- One of the upright bars that close the end of a baby crib.
- Datum: the top edge of the rail it stands in. That rail is 20 mm thick and can hold 16 mm of its foot.
- The cap above is also 20 mm thick. Its lower edge is 558 mm up at the middle bar and 567 mm at the outer ones, and its pockets allow the bar to reach 584 mm.
- Pockets in rail and cap will be cut to suit the bar's section.
- A child pushes 250 N sideways, through the panel, at mid-height.
- Hands and mouths touch it every day.
- Five stand in each end, 100 mm from centre to centre, the middle one midway between posts that are 590 mm apart.
- A child's body must not slip between the bars, or between bar and post: gaps of 45 to 65 mm are allowed.
- Ten per crib, 60,000 a year, all alike.

At 84,000 a year the bar should need one saw cut and no joint work. It is a moulded cherry strip, 20 x 12 mm with 3.5 mm corners, cut to 600 mm. The plain strip is its own tenon at both ends. Because it runs deep into the cap, one length suits every position under the uneven lower edge.

The side push sets the thickness. On the longest free length that the cap's edge allows, 567 mm, 250 N gives 41 MPa if the ends are held fast and 82 MPa if they turn freely. Cherry bears about 85 MPa. A 10 mm strip would reach 120 MPa in the free case. A thicker strip would eat into the 4 mm of wood left on each side of the pockets. The real fixity lies between the two cases, so a load test must confirm it.

The strips are stained and lacquered after the end panel is glued, because glue holds badly on lacquer, and the rounded corners are kind to hands.

Each end takes seven of these bars, not five, at 76 mm from centre to centre. Five at 100 mm leave gaps of 80 mm, and 85 mm beside the posts, 15 and 20 mm over the limit, so a child's body can slip through and the head catch. Wider bars don't cure that: 65 mm beside the posts takes a bar 60 mm wide, which leaves only 40 mm between bars. Seven leave gaps of 56 mm, and 57 mm beside the posts, and come to 14 bars per crib, 84,000 a year. The designers of the rail and the cap are asked for seven pockets each at 76 mm, the middle one staying where it is. An end with five pockets is not safe and must not be built.

The model, in CadQuery:

```python
"""End slat. Its foot is at z = 0, 16 mm below the top edge of its rail. CAP_Z and END_RAIL_Z are heights from the floor."""

import cadquery as cq

RAIL_H = 36
SLAT_W = 20
SLAT_R = 3.5
LONG_SLAT_T = 12
SLAT_IN = 16
CAP_SLAT_IN = 24
CAP_Z = 925
END_RAIL_Z = 347
SEAT = RAIL_H / 2 - SLAT_IN     # a mortise's floor, from the middle of its rail
length = CAP_Z + CAP_SLAT_IN - END_RAIL_Z - SEAT
width = SLAT_W
thick = LONG_SLAT_T

result = (
    cq.Workplane("XY")
    .rect(width, thick)
    .extrude(length)
    .edges("|Z")
    .fillet(SLAT_R)
)
```
